This part hangs under the left edge of a tracked robot's deck and holds one track's motor and wheels. Datum: the deck's underside, its middle (x to the rear), and this part's inner face.

- Deck: M3 screws at x ±32.5 and ±62.5, 8 mm inward of the inner face.
- Gearmotor, on the inner face: axis at x 75, 39.1 mm down; boss 7 mm, 2.5 mm high; two M3 threads 17 mm apart, fore and aft.
- Two fixed wheel axles: M4 screws at x -32.5 and 22.5, 39.5 mm down.
- Front idler axle: the same height, x -87, adjustable 6 mm forward and 3 mm back. Its foot is 9 mm across flats.

The floor is 68 mm down, and nothing may hang lower than 54 mm. The track starts 12.5 mm outward. Worst case, one wheel brings 18 N upward, 37.5 mm outward of the inner face, with 11 N sideways at the floor. Indoor use; 2,000 a year.

The motor and axles need a vertical face and the deck screws a horizontal one, so I fold one sheet: 2.5 mm 5052-H32, laser-cut, bent and anodised. No die is needed at 2,000 a year.

Two tabs, each 50 mm long, reach inward under the deck, and both fold in one stroke. The worst wheel load bends one tab at its screw line: 18 N x 45.5 mm + 11 N x 68 mm = 1,570 N mm. Across 43.6 mm of metal between the holes that is 35 MPa, well below yield.

The plate is 194 mm long and ends 50.5 mm below the deck, inside the limit. A 7.3 mm hole centres the motor's boss, which ends flush with the outer face. The fixed axles get 4.3 mm holes. The idler gets a slot of the same width with 9 mm of travel, and its axle's foot overlaps the slot by 2.35 mm on each side. Three groups of small slots and holes lie between the four axes.

The part in CadQuery (millimetres):

```python
"""Left side plate. The inner face lies on y = 0, the top of the tabs on z = 0."""

import math
import cadquery as cq

PITCH = 8.1
GROUSER_H = 2.9
TEETH = 20
RUN_LINKS = 20  # in each straight run, drawn taut without its sag
RUN_R = PITCH / 2 / math.tan(math.pi / TEETH)  # from the axles to the pins of a straight run
AXLE_Z = RUN_R + GROUSER_H
SPROCKET_LIFT = 0.4
SPROCKET_Z = AXLE_Z + SPROCKET_LIFT
SPROCKET_X = 75
IDLER_X = SPROCKET_X - RUN_LINKS * PITCH
WHEEL_X = {"idler": IDLER_X, "front road wheel": -32.5, "rear road wheel": 22.5}
BOSS_D = 7
MOTOR_HOLES = 17
SHEET, BEND_R = 2.5, 2.5
M3_HOLE, M4_HOLE = 3.2, 4.3
M3_WIDE = 3.4  # in laser-cut patterns that another piece must match
DECK_W = 155
AXLE_DROP = 39.5  # from the underside of the deck
DECK_Z = AXLE_Z + AXLE_DROP
FRAME_SCREW_X, FRAME_SCREW_Y = (32.5, 62.5), 69.5
SIDE_Y = DECK_W / 2  # inner face of a side plate
SIDE_FRONT, SIDE_REAR, SIDE_DEPTH, SIDE_CORNER = -99, 95, 50.5, 6
SIDE_TOP = SHEET + BEND_R  # its upper edge lies where the bends end
TAB_X, TAB_L, TAB_W = 47.5, 50, 16
TAB_HOLES = [(s * x, SIDE_Y - FRAME_SCREW_Y) for x in FRAME_SCREW_X for s in (-1, 1)]
VENT_X, VENT_PITCH, VENT_W, VENT_L, VENT_DROP, VENT_HOLE_DROP = (-56, -5, 44), 8, 2.5, 15, 35, 18.5
TENSION_TRAVEL, TENSION_SPARE = 9, 6  # the idler's slot, and what is left of it in front of a taut new track: 0.2 a link


def side_face():
    """A side plate seen from the left; the underside of the deck is at y = 0."""
    sprocket_y = SPROCKET_Z - DECK_Z
    vents = [x + i * VENT_PITCH for x in VENT_X for i in (-1, 0, 1)]
    return (
        cq.Sketch()
        .push([((SIDE_FRONT + SIDE_REAR) / 2, -(SIDE_TOP + SIDE_DEPTH) / 2)])
        .rect(SIDE_REAR - SIDE_FRONT, SIDE_DEPTH - SIDE_TOP)
        .reset()
        .vertices()
        .fillet(SIDE_CORNER)
        .reset()
        .push([(SPROCKET_X, sprocket_y)])
        .circle((BOSS_D + 0.3) / 2, mode="s")
        .reset()
        .push([(SPROCKET_X + s * MOTOR_HOLES / 2, sprocket_y) for s in (-1, 1)])
        .circle(M3_WIDE / 2, mode="s")
        .reset()
        .push([(x, -AXLE_DROP) for x in WHEEL_X.values() if x != IDLER_X])
        .circle(M4_HOLE / 2, mode="s")
        .reset()
        .push([(IDLER_X - TENSION_SPARE + TENSION_TRAVEL / 2, -AXLE_DROP)])
        .slot(TENSION_TRAVEL, M4_HOLE, mode="s")
        .reset()
        .push([(x, -VENT_DROP) for x in vents])
        .slot(VENT_L - VENT_W, VENT_W, 90, mode="s")
        .reset()
        .push([(x, -VENT_HOLE_DROP) for x in vents])
        .circle(VENT_W / 2, mode="s")
        .reset()
    )


# a tab with its bend, drawn in section
MID = math.sqrt(0.5)
tab = (
    cq.Workplane("YZ", origin=(TAB_X, 0, 0))
    .moveTo(-SHEET, -SIDE_TOP)
    .threePointArc((BEND_R - SIDE_TOP * MID, -SIDE_TOP + SIDE_TOP * MID), (BEND_R, 0))
    .lineTo(TAB_W - SHEET, 0)
    .lineTo(TAB_W - SHEET, -SHEET)
    .lineTo(BEND_R, -SHEET)
    .threePointArc((BEND_R - BEND_R * MID, -SIDE_TOP + BEND_R * MID), (0, -SIDE_TOP))
    .close()
    .extrude(TAB_L / 2, both=True)
)

plate = (
    cq.Workplane("XZ")
    .placeSketch(side_face())
    .extrude(SHEET)
    .union(tab)
    .union(tab.mirror("YZ"))
    .cut(cq.Workplane("XY").pushPoints(TAB_HOLES).circle(M3_HOLE / 2).extrude(-SHEET))
)

result = plate
```
